This piece holds the adjustable end of a fixed drive belt on top of a flat aluminium beam. The belt is HTD 8M, 50 mm wide, and its land between the teeth lies 5 mm above the beam. It pulls with 1.9 kN at rest and up to 3.8 kN in hard acceleration. From the anchor's middle, four M6 threads in the beam lie 30 mm to each side and 20 mm to each end; their screws also hold a cover plate, 76 x 64 mm, that presses on the belt's back. An M6 tension screw comes from the outer end, 8 mm above the beam on the belt's centreline, out of a block whose face is 55 mm from the middle. The anchor must move 4 mm each way before clamping. A carriage passes 17 mm above the beam. Yearly need: 200.

The belt has to be held by its teeth yet drawn along before it is clamped. I mill the anchor from 6061 bar, as tooth pockets, slots and a raised lug all lie on one small plate.

Eight pockets, 3.6 mm deep in the 5 mm plate, take the 3.4 mm teeth. They stop short of the sides, leaving a 12.3 mm rib along each edge. The ribs carry the pull and give the cover plate a solid seat. At a slot, ribs and pocket floor together leave about 129 mm2, so 3.8 kN makes 29 MPa.

Four slots 6.6 mm wide and 14.6 mm long give the 4 mm of travel each way. The lug is 8 mm thick and tapped M6, its thread only 2.3 mm above the belt's pitch line, so tensioning hardly tips the plate. It stands 4 mm clear of the cover plate, which is the travel it needs.

CAD program (CadQuery, mm):

```python
"""Belt anchor. Toothed for the traverse belt; its slots let the tension screw draw it along before the clamp is tightened."""

import cadquery as cq

CLEARANCE = {3: 3.4, 4: 4.5, 5: 5.5, 6: 6.6, 8: 9, 10: 11, 12: 13.5}  # ISO 273
HTD_8 = {"pitch": 8, "height": 3.4, "groove": 6}
TOOTH_GAP = HTD_8["height"] + 0.2

BEAM_TOP = 346
BELT_W = 50
BELT_LAND = BEAM_TOP + 5
CLAMP_L = (64, 48)
CLAMP_ROWS = ((-20, 20), (-16, 3))
CLAMP_W = 76
CLAMP_HOLES = 30
GAP_PLAY, GAP_CORNER = 1.4, 1.6
TENSION_H = 15
TENSION_Z = 8
TAKE_UP = 4
ANCHOR_LUG = (-CLAMP_L[0] / 2 - 12, -CLAMP_L[0] / 2 - 4)


def toothed_plate(length):  # the tooth gaps are pockets, so that a rib along each side carries the belt's pull and seats the clamp
    land = BELT_LAND - BEAM_TOP
    gaps = (
        cq.Workplane("XY", origin=(0, 0, land - TOOTH_GAP))
        .rarray(1, HTD_8["pitch"], 1, round(length / HTD_8["pitch"]))
        .rect(BELT_W + GAP_PLAY, HTD_8["groove"])
        .extrude(TOOTH_GAP)
        .edges("|Z")
        .fillet(GAP_CORNER)
    )
    return cq.Workplane("XY").rect(CLAMP_W, length).extrude(land).cut(gaps)


r = CLEARANCE[6] / 2
land = BELT_LAND - BEAM_TOP
lug_length = ANCHOR_LUG[1] - ANCHOR_LUG[0]

foot = cq.Workplane("XY", origin=(0, ANCHOR_LUG[0], 0)).box(
    CLAMP_W, -CLAMP_L[0] / 2 - ANCHOR_LUG[0], land, centered=(True, False, False)
)
lug = cq.Workplane("XY", origin=(0, ANCHOR_LUG[0], 0)).box(
    CLAMP_W, lug_length, TENSION_H, centered=(True, False, False)
)
slots = (
    cq.Workplane("XY")
    .pushPoints([(x, y) for x in (-CLAMP_HOLES, CLAMP_HOLES) for y in CLAMP_ROWS[0]])
    .slot2D(2 * (r + TAKE_UP), 2 * r, 90)
    .extrude(land)
)
tension_hole = (
    cq.Workplane("XZ", origin=(0, ANCHOR_LUG[1], TENSION_Z))
    .circle(6 / 2)
    .extrude(lug_length)
)

result = toothed_plate(CLAMP_L[0]).union(foot).union(lug).cut(slots).cut(tension_hole)
```
